A servo motor drives the reducer in a robot's elbow through a gear on its own shaft, and this part holds the motor in line with it. The elbow's flat face is the datum: it has a 182 mm H7 bore, 6 mm deep, with an O-ring round its mouth, and eight M8 threads on a 206 mm circle, the first 22.5° from the top. The motor's face must stand 40 mm out from the datum; it is 130 mm square, with its sides upright and level, and has a 110 mm pilot, 6 mm high, and four 9 mm holes on a 145 mm circle. The gear is 36 mm across and has no bearing but the motor's, so the two bores must agree within a few hundredths. The motor weighs 6.2 kg, sticks out 190 mm and gives 7 N m at peak. The space inside is full of grease, which is filled from this side. Fifty are needed each year.

Concentricity decides this part, and everything that matters on it is round, so I turn it from 6061 bar. The 110 mm seat and the 182 mm spigot are held within 0.025 mm of position. The spigot is turned to 181.98 mm js6, so it has 0.006 to 0.08 mm of play in the H7 bore. At worst the axes of the two bores are then 0.04 + 0.025 = 0.065 mm apart, which is still a few hundredths. The loads are small: the motor's weight bends the joint to the elbow with about 6.2 × 9.81 × 0.135 = 8 N m.

A 180 mm boss brings the motor's face out to 40 mm. The flange behind it is 226 mm across and 14 mm thick, and the screw heads on the 206 mm circle stand 6.5 mm clear of the boss. Inside, the room is opened to 166 mm, which leaves a 24 mm wall at the motor. That is deep enough for M8 threads of 15 mm that don't break through into the grease.

A rebate round the pilot's mouth holds the motor's O-ring. A threaded M8 hole at 77 mm radius, outside the motor's body, lets the grease in.

The part in OpenSCAD (millimetres):

```openscad
// Elbow adapter.

$fn = 96;
eps = 0.01;

// M8
PITCH = 1.25;
TAP_DRILL = 6.8;
CLEARANCE = 9;

CLOSE_PLAY = 0.02;  // off the pilots between a main motor and its reducer, which centre the input gear
LEAD_IN = 0.5;
REBATE_WIDTH = 2.8;
REBATE_DEPTH = 1.55;

// AC servo motor 130 frame
SERVO_PILOT = 110;
SERVO_PCD = 145;
SERVO_M = 8;

MOTOR_Y = -14;
ADAPTER_Y = 12;
RING_Y = 26;

// J3 adapter
FLANGE = 226;
BOSS = 180;
SPIGOT = 182;
ROOM = 166;
PCD = 206;
COUNT = 8;
PLUG = 77;
ADAPTER_WALL = 24;
ADAPTER_SPIGOT = 5;

BOSS_CHAMFER = 3;
FLANGE_CHAMFER = 1.5;
SPIGOT_CHAMFER = 1;

flange_z = ADAPTER_Y - MOTOR_Y;
ring_z = RING_Y - MOTOR_Y;
top_z = ring_z + ADAPTER_SPIGOT;
pilot_r = SERVO_PILOT / 2;
boss_r = BOSS / 2;
flange_r = FLANGE / 2;
spigot_r = (SPIGOT - CLOSE_PLAY) / 2;
room_r = ROOM / 2;

module polar(pcd, count, start = 0) {
    for (k = [0 : count - 1])
        rotate([0, 0, start + 360 * k / count])
            translate([pcd / 2, 0, 0])
                children();
}

// Opens the face at z = 0 and runs up to depth.
module bore(d, depth) {
    translate([0, 0, -eps])
        cylinder(d = d, h = depth + eps);
}

// A blind thread; the drill goes three pitches further.
module tapped(m, depth) {
    bore(m, depth);
    bore(TAP_DRILL, depth + 3 * PITCH);
}

// z runs from the motor's face toward the reducer.
module adapter_section() {
    polygon([
        [pilot_r + REBATE_WIDTH, 0],
        [boss_r - BOSS_CHAMFER, 0],
        [boss_r, BOSS_CHAMFER],
        [boss_r, flange_z],
        [flange_r - FLANGE_CHAMFER, flange_z],
        [flange_r, flange_z + FLANGE_CHAMFER],
        [flange_r, ring_z - LEAD_IN],
        [flange_r - LEAD_IN, ring_z],
        [spigot_r, ring_z],
        [spigot_r, top_z - SPIGOT_CHAMFER],
        [spigot_r - SPIGOT_CHAMFER, top_z],
        [room_r + LEAD_IN, top_z],
        [room_r, top_z - LEAD_IN],
        [room_r, ADAPTER_WALL],
        [pilot_r, ADAPTER_WALL],
        [pilot_r, REBATE_DEPTH + LEAD_IN],
        [pilot_r + LEAD_IN, REBATE_DEPTH],
        [pilot_r + REBATE_WIDTH, REBATE_DEPTH]
    ]);
}

difference() {
    rotate_extrude($fn = 360)
        adapter_section();

    // flange screws
    translate([0, 0, flange_z])
        polar(PCD, COUNT, 180 / COUNT)
            bore(CLEARANCE, RING_Y - ADAPTER_Y + eps);

    // motor screws
    polar(SERVO_PCD, 4, 45)
        tapped(SERVO_M, 15);

    // grease inlet
    translate([0, -PLUG, 0])
        bore(8, ADAPTER_WALL + eps);
}
```
